Where a servo's flat lead leaves the case, something must close the gap and keep tugs and bends off the solder joints. The lead is three 1.2 mm wires side by side, 3.6 mm wide. It passes a notch 5.2 mm wide and 2.5 mm high, split by the seam between two case pieces, in a wall up to 1.35 mm thick; from the wall's outer face, a circuit board begins 3.0 mm inside. The servo sees -15 to 70 °C and room dust, and 50,000 are needed yearly.

The case closes on the part from both sides, so a soft TPE moulding can seal and clamp at once. The neck is 2.8 mm high in a 2.5 mm notch, and its slot is 3.5 x 1.1 mm for a lead of 3.6 x 1.2 mm. When the case shuts, the rubber above and below the lead goes from 1.7 to 1.3 mm in all. That squeeze of a quarter grips the wires.

The neck is 1.5 mm long for the wall. A collar on each side, 1 mm thick and 0.7 mm larger all round, stops it from being pulled out or pushed in. The inner collar ends 2.5 mm inside, 0.5 mm short of the board.

Outside, a boot 4 mm long tapers by 3° a side and spreads the bend of the lead. The mould parts along the middle, and a blade from the inner end forms the slot.

CAD program (FreeCAD, mm):

```python
"""Grommet. The lead runs along x; the case's outer face is x = 0."""

import math

import FreeCAD as App
import Part
from FreeCAD import Vector

NECK_W, NECK_H, NECK_L = 5.2, 2.8, 1.5
SLOT_W = 3.5
SLOT_H = 1.1
COLLAR, COLLAR_T, BOOT_L, BOOT_TAPER = 0.7, 1.0, 4, 3


def rounded_rectangle(x, width, height, radius):
    y, z = width / 2 - radius, height / 2 - radius
    arcs = []
    for cy, cz, start in ((y, z, 0), (-y, z, 90), (-y, -z, 180), (y, -z, 270)):
        points = []
        for angle in (start, start + 45, start + 90):
            a = math.radians(angle)
            points.append(Vector(x, cy + radius * math.cos(a), cz + radius * math.sin(a)))
        arcs.append(points)
    edges = []
    for i, points in enumerate(arcs):
        edges.append(Part.Arc(*points).toShape())
        edges.append(Part.LineSegment(points[2], arcs[(i + 1) % 4][0]).toShape())
    return Part.Wire(edges)


sections = []
for start, length, grow, taper in (
    (-NECK_L - COLLAR_T, COLLAR_T, COLLAR, 0),
    (-NECK_L, NECK_L, 0, 0),
    (0, COLLAR_T, COLLAR, 0),
    (COLLAR_T, BOOT_L, 0.2, BOOT_TAPER),
):
    width, height = NECK_W + 2 * grow, NECK_H + 2 * grow
    profile = rounded_rectangle(start, width, height, 0.5)
    if taper:
        inset = length * math.tan(math.radians(taper))
        end = rounded_rectangle(start + length, width - 2 * inset, height - 2 * inset, 0.5 - inset)
        sections.append(Part.makeLoft([profile, end], True, True))
    else:
        sections.append(Part.Face(profile).extrude(Vector(length, 0, 0)))
grommet = sections[0].multiFuse(sections[1:]).removeSplitter()

reach = COLLAR_T + BOOT_L
r = SLOT_H / 2
y = SLOT_W / 2 - r
slot = Part.Wire([
    Part.LineSegment(Vector(-reach, -y, -r), Vector(-reach, y, -r)).toShape(),
    Part.Arc(Vector(-reach, y, -r), Vector(-reach, y + r, 0), Vector(-reach, y, r)).toShape(),
    Part.LineSegment(Vector(-reach, y, r), Vector(-reach, -y, r)).toShape(),
    Part.Arc(Vector(-reach, -y, r), Vector(-reach, -y - r, 0), Vector(-reach, -y, -r)).toShape(),
])
grommet = grommet.cut(Part.Face(slot).extrude(Vector(2 * reach, 0, 0)))

result = grommet
Part.show(result)
```
